- Pivot between a robot's forearm and the aluminium fork of its wrist; fitted from the far side.
- Datum: the forearm's mid-plane, measured along the pivot, far side positive.
- In the forearm: two tapered roller bearings, 30 mm bore, back faces at +29 and -29. A 12 mm collar, then an M30x1.5 slotted nut, 10 high, set their preload from the near side.
- A 38 mm lip seal runs just outside the far bearing.
- Far cheek: 38 mm bore from 43 to 70; outer face at 70, spot-faced to 64 mm, with four M5 threads on a 52 circle.
- Near cheek: a 28 mm blind socket from -53 to -64.
- The fork grows with heat; preload must not change.
- Peak loads: 5 kN across with 410 N m of tilt, from a levelling rod that pulls beside the fork; 0.9 kN along the axis. Greased for life; 300 a year.

The fork's heat growth settles the layout: the shaft is held at one end only. A 63 × 6 mm flange bolts to the far cheek. The tip, 27.98 mm, slides in the near cheek's socket and stops 1 mm short of its floor. Shoulder, bearings, collar and nut all sit on the steel shaft, so the fork's width never enters the preload.

The diameters fall from 38 to 30 to 28 mm, which lets the shaft go in from the far side. The shoulder at +29 takes the far bearing, and a tapered lead-in guides the seal's lip onto the 38 mm track. The M30x1.5 thread lies between -52 and -38, reaching 3 mm under the collar so that the nut can tighten fully.

Bending is mild: even if the 30 mm section took the whole 410 N m of tilt, it would see 410 000/2650 = 155 MPa, so the bearings set the size. Tempered 42CrMo4 gives a firm thread and seal track. All diameters are turned in one chucking, supported by a centre in the tip.

The part in FreeCAD (millimetres):

```python
"""Wrist shaft."""

import math
import FreeCAD as App
import Part
from FreeCAD import Vector

CLEARANCE = {3: 3.4, 4: 4.5, 5: 5.5, 6: 6.6, 8: 9, 10: 11, 12: 13.5}
FINE_PLAY = 0.01
CENTRE_HOLE = 5
TAPER = (30, 55, 17)  # tapered roller bearing 32006
PIVOT_SEAL, BEARING_GAP = (38, 55, 7), 24
SEAL_LEAD = (3, 3)  # ISO 6194-1 lead-in, off the diameter and along the shaft
WRIST_WIDTH = 144
FORK_NEAR = -53
SHAFT_SOCKET = (28, 11)  # in the near cheek


def polar(radius, angle):
    return radius * math.cos(math.radians(angle)), radius * math.sin(math.radians(angle))


def ring(circle, count, first=0.0):
    return [polar(circle / 2, first + 360 * k / count) for k in range(count)]


SHAFT_SCREWS = ring(52, 4, 45)
WRIST_FAR = WRIST_WIDTH / 2 - 2


def turned(*points):
    """A solid about Z through (diameter, z) points."""
    profile = [Vector(d / 2, 0, z) for d, z in points]
    face = Part.Face(Part.makePolygon(profile + profile[:1]))
    return face.revolve(Vector(0, 0, 0), Vector(0, 0, 1), 360)


JOURNAL, SEAL_TRACK = TAPER[0] - 0.01, PIVOT_SEAL[0] - 0.02
SHAFT_END, SHAFT_STEP, SHAFT_FLANGE = FORK_NEAR - SHAFT_SOCKET[1] + 1, BEARING_GAP / 2 + TAPER[2], (63, 6)
SHAFT_TOP, SHAFT_TIP = WRIST_FAR + SHAFT_FLANGE[1], SHAFT_SOCKET[0] - 2 * FINE_PLAY
SHAFT_THREAD = FORK_NEAR + 1
SHAFT_OUTSIDE = [(SHAFT_TIP - 2, SHAFT_END), (SHAFT_TIP, SHAFT_END + 1.5), (SHAFT_TIP, SHAFT_THREAD), (JOURNAL, SHAFT_THREAD + 1), (JOURNAL, SHAFT_STEP),
                 (SEAL_TRACK - SEAL_LEAD[0], SHAFT_STEP), (SEAL_TRACK, SHAFT_STEP + SEAL_LEAD[1]), (SEAL_TRACK, WRIST_FAR), (SHAFT_FLANGE[0], WRIST_FAR), (SHAFT_FLANGE[0], SHAFT_TOP - 1),
                 (SHAFT_FLANGE[0] - 2, SHAFT_TOP)]
SHAFT_HOLES = [Part.makeCylinder(CLEARANCE[5] / 2, SHAFT_FLANGE[1] + 2, Vector(x, y, WRIST_FAR - 1)) for x, y in SHAFT_SCREWS]

shaft = turned((0, SHAFT_END + CENTRE_HOLE * math.cos(math.radians(30))), (CENTRE_HOLE, SHAFT_END), *SHAFT_OUTSIDE, (0, SHAFT_TOP))
shaft = shaft.cut(SHAFT_HOLES)

result = shaft
Part.show(result)
```
